- Hinged front of an indoor 600 V switch box; one per switch, 50,000 a year.
- Datum: box centre line x0, bottom end y0, wall z0.
- Box: 145 x 378 mm, rim at z95.3; the cover rests on it and overlaps its sides.
- Three hinge leaves, 30 mm long, are welded outside the left edge at x−77.5, y74.25, 204.25 and 334.25, up to z93.5.
- A catch is welded inside the right edge at x76.3, y182.5, 46 mm long.
- A 2.5 mm latch plate, middle at y5.15, passes through between x36 and x58.3 as it swings.
- Pilot light at (0,100): 30.5 mm hole, key 4.4 mm wide reaching 17.2 mm from centre.
- Insulating turrets rise to z98.5 within x−47 to 27, y271 to 286. Live screws inside reach z91.4 and need 12.7 mm to earthed metal.
- Opened by fingers at the bottom edge.

A flat cover on this rim would have its underside at z95.3, and the turrets reach z98.5. I raise a panel of 126 x 320 mm by 12 mm. Its underside is then at z107.3: 8.8 mm above the turrets and 15.9 mm from the highest live screw, against the 12.7 mm needed.

The material is 1.2 mm DC01, powder-coated. The first press stroke draws the panel, the second trims the outline, notches the corners and pierces the holes, and the third folds the four skirts. The holes stay true, as they are pierced after the draw and the latch slot lies 4.6 mm from the nearest bend. The panel's walls lean 38° and its corners have a 16 mm radius, which eases the draw. Notched corners let the skirts meet edge to edge with a 0.2 mm gap.

The skirts are 14.5 mm deep and overlap the box by 13.3 mm. The latch slot is 24.3 x 5.7 mm, which leaves 1.6 mm on each side of the plate. At the bottom, a tab drops 5.5 mm below the skirt for the fingers.

CAD program (CadQuery, mm):

```python
"""Cover."""

from math import radians, tan
import cadquery as cq

SHEET, BEND_R = 1.2, 1.5
BOX_W = 145
BOX_L = 378
END_SET = 2.5
OVERHANG, SKIRT, CORNER_GAP = 5, 14.5, 0.2
COVER_W, COVER_L = BOX_W + 2 * OVERHANG, BOX_L + 2 * OVERHANG
PANEL_W, PANEL_L, PANEL_H, PANEL_Y, PANEL_LEAN = 126, 320, 12, 201, 38
FINGER_TAB_X, FINGER_TAB_W, FINGER_TAB_H = 41, 26, 5.5
LAMP_Y = 100
LAMP_HOLE = 30.5
LAMP_KEY_W, LAMP_KEY_R = 4.8, 17.5  # its locating notch
LATCH_T = 2.5
LATCH_PLAY = 0.2
HASP_Y = END_SET + SHEET + LATCH_PLAY
HASP_SLOT = (35.7, 60)
HASP_SLOT_PLAY = 1.6


def cover_form(inset):
    """The solid under the cover's outer face (inset 0) or inner face (inset SHEET); z = 0 is the cover's flat."""
    shift = inset * tan(radians(45 - PANEL_LEAN / 2))
    form = (
        cq.Workplane("XY", origin=(0, BOX_L / 2, -inset))
        .rect(COVER_W - 2 * inset, COVER_L - 2 * inset)
        .extrude(-30)
        .faces(">Z")
        .edges()
        .fillet(BEND_R + SHEET - inset)
    )
    outline = cq.Sketch().rect(PANEL_W - 2 * shift, PANEL_L - 2 * shift).vertices().fillet(16 - shift)
    panel = (
        cq.Workplane("XY", origin=(0, PANEL_Y, -inset))
        .placeSketch(outline)
        .extrude(PANEL_H, taper=PANEL_LEAN)
    )
    panel_foot = cq.selectors.BoxSelector(
        (-PANEL_W / 2 - 1, PANEL_Y - PANEL_L / 2 - 1, -inset - 0.1),
        (PANEL_W / 2 + 1, PANEL_Y + PANEL_L / 2 + 1, -inset + 0.1),
    )
    return (
        form.union(panel)
        .edges(panel_foot)
        .fillet(3 + inset)
        .faces(">Z")
        .edges()
        .fillet(5 - inset)
    )


def lamp_hole():
    plane = cq.Workplane("XY", origin=(0, LAMP_Y, 0))
    key = plane.rect(LAMP_KEY_W, LAMP_KEY_R, centered=(True, False)).extrude(SKIRT + 1, both=True)
    return plane.circle(LAMP_HOLE / 2).extrude(SKIRT + 1, both=True).union(key)


cover = cover_form(0).cut(cover_form(SHEET))

# trimmed skirt with its finger tab
tab_base = (FINGER_TAB_W + 13) / 2
tab_end = tab_base - FINGER_TAB_H / tan(radians(40))
finger_tab = (
    cq.Workplane("XZ")
    .polyline(
        [
            (FINGER_TAB_X - tab_base, -SKIRT),
            (FINGER_TAB_X - tab_end, -SKIRT - FINGER_TAB_H),
            (FINGER_TAB_X + tab_end, -SKIRT - FINGER_TAB_H),
            (FINGER_TAB_X + tab_base, -SKIRT),
        ]
    )
    .close()
    .extrude(OVERHANG + 1)
)
trim = (
    cq.Workplane("XY", origin=(0, BOX_L / 2, -SKIRT))
    .rect(COVER_W + 2, COVER_L + 2)
    .extrude(40)
    .union(finger_tab)
)
cover = cover.intersect(trim)

for x, y in ((-1, -1), (-1, 1), (1, -1), (1, 1)):  # the skirts are folded, and meet edge to edge; their bends meet in a mitre
    corner = cq.Workplane("XY", origin=(x * COVER_W / 2, (BOX_L + y * COVER_L) / 2, 0))
    notch = corner.rect(2 * SHEET + CORNER_GAP, 2 * SHEET + CORNER_GAP).extrude(SKIRT + 1, both=True)
    mitre = (
        corner.transformed(rotate=(0, 0, 45 * x * y))
        .rect(3 * (BEND_R + SHEET), CORNER_GAP)
        .extrude(SKIRT + 1, both=True)
    )
    cover = cover.cut(notch.union(mitre))

cover = cover.cut(lamp_hole())

hasp_slot = (
    cq.Workplane("XY", origin=(sum(HASP_SLOT) / 2, HASP_Y + LATCH_T / 2, 0))
    .rect(HASP_SLOT[1] - HASP_SLOT[0], LATCH_T + 2 * HASP_SLOT_PLAY)
    .extrude(SKIRT + 1, both=True)
    .edges("|Z")
    .fillet(0.6)
)
cover = cover.cut(hasp_slot)

result = cover
```
